This is the core of a diaphragm gas regulator. Heights are from the gas line's axis.

- Take a 1/2 NPT nipple at each end of the line, entering 15 mm, and a 12 x 2 mm filter disc at the inlet.
- Stand on a plate at -26.5 mm, held from below by two M5 screws 22.2 mm apart across the line.
- On the vertical axis, house a 7.95 mm sleeve with its foot at -11 mm and a poppet above it. An 11 mm seat ring and its M16x1 retainer both land at 21.5 mm. The retainer's 11 mm hexagon ends at 32.5 mm.
- Seal a foil diaphragm at 34 mm, free across 48 mm, with a 53.2 mm skirt. Its flat middle, 19 mm wide, must stop after sinking 0.5 mm.
- An M62x1.5 bonnet clamps the foil, its lower end at 25.5 mm.
- Oxygen: 100 bar below the seat, 150 bar in proof; 13 bar above it.
- 1,500 a year.

The body separates 100 bar from the outlet and gives seat and foil their sealing faces. I turn it from 316L bar, mill the foot, cut the ports and electropolish it. Bar has no casting pores to leak and needs no pattern.

The 65 mm diameter holds two ports 21.5 mm deep and leaves 22 mm between them for the filter and the valve bore. Over the inlet port the wall is 8.85 mm, nearly as thick as the port's radius of 10.65 mm, so I reckon it as a thick tube of 19.5 mm outer radius: proof gives 15 MPa x (19.5² + 10.65²) / (19.5² - 10.65²) = 28 MPa at the bore, against a yield of at least 200 MPa.

The foil seals on a bead 0.4 mm wide and 0.2 mm high, which concentrates the bonnet's clamping force. The chamber's floor lies 0.5 mm below it and is the foil's stop.

A 17 mm pocket gives a socket room round the retainer. When the foil's flat middle rests on the floor it covers this pocket, so a channel 4 mm wide leads the gas out beneath it to the 5 mm outlet passage.

The model, in CadQuery:

```python
"""Regulator body."""

from math import radians, tan
import cadquery as cq

DECK_Z = 22.5
AXIS_Z = 49
MOUNT_PITCH = 22.2
NPT_HALF = (21.3, 1.814)
PLUG_THREAD = (16, 1)
BONNET_THREAD = (62, 1.5)
M5 = (5, 0.8)
RELIEF = 2
EDGE = 0.5
BODY_D, BODY_Z0, BODY_Z1, WAIST_D, FOOT_D, FOOT_AF, PORT_MOUTH_D = 65, -20, 19.5, 59.5, 47, 36, 26
FOOT_Z = DECK_Z - AXIS_Z
COLLAR_Z0 = 25.5
PORT_DEPTH = 21.5
MOUNT_TAP_DEPTH = 9
MOUNT_DEPTH = 12
FILTER_D, FILTER_T, FILTER_GRIP, FILTER_LEAD, FILTER_CONE_D, INLET_D, OUTLET_D, OUTLET_X = 12, 2, 0.08, 0.3, 10, 6, 5, 13
BODY_THREAD_Z, LAND_D, LAND_Z, CHAMBER_D, POCKET_D, POCKET_Z, CHANNEL_W = 32, 53, 34, 48, 17, 29.5, 4
BEAD_W, BEAD_H = 0.4, 0.2  # the narrow bead on which the diaphragm seals
WELL_D = 8
WELL_Z = -11
SEAT_Z = 21.5
STROKE = 0.5
POINT = tan(radians(31))  # height of a 118 degree drill point for each mm of radius


def core(thread):
    return round(thread[0] - thread[1], 1)


def revolved(*points):
    """A round feature about Z, from (diameter, height) points that start and end on the axis."""
    section = cq.Workplane("XZ").polyline([(d / 2, z) for d, z in points]).close()
    return section.revolve(360, (0, 0, 0), (0, 1, 0))


def drilled(plane, d, depth):
    """The tool for a blind hole with a drill point, that goes down from the plane."""
    tool = revolved((0, 0), (d, 0), (d, -depth), (0, -depth - POINT * d / 2))
    return tool.val().moved(plane.location)


foot = (
    cq.Workplane("XY", origin=(0, 0, FOOT_Z))
    .circle(FOOT_D / 2)
    .extrude(BODY_Z0 - FOOT_Z)
    .faces("<Z")
    .edges()
    .chamfer(EDGE)
    .intersect(
        cq.Workplane("XY", origin=(0, 0, FOOT_Z)).rect(2 * FOOT_D, FOOT_AF).extrude(BODY_Z0 - FOOT_Z)
    )
)

bead_d = CHAMBER_D + 2 * BEAD_W + 4 * BEAD_H
outside = revolved(
    (0, BODY_Z0),
    (BODY_D - 2 * EDGE, BODY_Z0),
    (BODY_D, BODY_Z0 + EDGE),
    (BODY_D, BODY_Z1 - 1.2),
    (BODY_D - 2.4, BODY_Z1),
    (WAIST_D, BODY_Z1),
    (WAIST_D, COLLAR_Z0),
    (BONNET_THREAD[0] - 1.6, COLLAR_Z0),
    (BONNET_THREAD[0], COLLAR_Z0 + 0.8),
    (BONNET_THREAD[0], BODY_THREAD_Z - 1),
    (BONNET_THREAD[0] - 2, BODY_THREAD_Z),
    (LAND_D, BODY_THREAD_Z),
    (LAND_D, LAND_Z - BEAD_H - 0.3),
    (LAND_D - 0.6, LAND_Z - BEAD_H),
    (bead_d, LAND_Z - BEAD_H),
    (bead_d - 2 * BEAD_H, LAND_Z),
    (0, LAND_Z),
)

inside = revolved(
    (0, LAND_Z),
    (CHAMBER_D + 2 * BEAD_H, LAND_Z),
    (CHAMBER_D, LAND_Z - BEAD_H),
    (CHAMBER_D, LAND_Z - STROKE),  # its floor stops the diaphragm
    (POCKET_D, LAND_Z - STROKE),
    (POCKET_D, POCKET_Z),
    (PLUG_THREAD[0], POCKET_Z),
    (PLUG_THREAD[0], SEAT_Z + RELIEF),
    (PLUG_THREAD[0] + 0.4, SEAT_Z + RELIEF),
    (PLUG_THREAD[0] + 0.4, SEAT_Z),
    (WELL_D, SEAT_Z),
    (WELL_D, WELL_Z),
    (0, WELL_Z),
)

channel = (
    cq.Workplane("XY", origin=(OUTLET_X / 2, 0, POCKET_Z))
    .rect(OUTLET_X, CHANNEL_W)
    .extrude(LAND_Z - POCKET_Z)
)

body = outside.union(foot).cut(inside).cut(channel)
body = body.cut(drilled(cq.Plane.named("XY", origin=(OUTLET_X, 0, LAND_Z)), OUTLET_D, LAND_Z))

inlet = cq.Workplane("ZY", origin=(-BODY_D / 2, 0, 0))
outlet = cq.Workplane("YZ", origin=(BODY_D / 2, 0, 0))
for port in (inlet, outlet):  # 1/2 NPT
    body = body.copyWorkplane(port).cskHole(NPT_HALF[0], PORT_MOUTH_D, 90, depth=PORT_DEPTH)

body = body.copyWorkplane(inlet.workplane(offset=-PORT_DEPTH)).cskHole(
    FILTER_D - FILTER_GRIP, FILTER_D + 2 * FILTER_LEAD, 90, depth=FILTER_T
)
body = body.cut(drilled(inlet.plane, FILTER_CONE_D, PORT_DEPTH + FILTER_T + EDGE))  # frees the filter's back
body = body.copyWorkplane(inlet).hole(INLET_D, BODY_D / 2 - 1)

for side in (1, -1):
    mount = cq.Plane((0, side * MOUNT_PITCH / 2, FOOT_Z), (1, 0, 0), (0, 0, -1))
    body = body.cut(drilled(mount, core(M5), MOUNT_DEPTH))
    body = body.copyWorkplane(cq.Workplane(mount)).hole(M5[0], MOUNT_TAP_DEPTH)

result = body
```
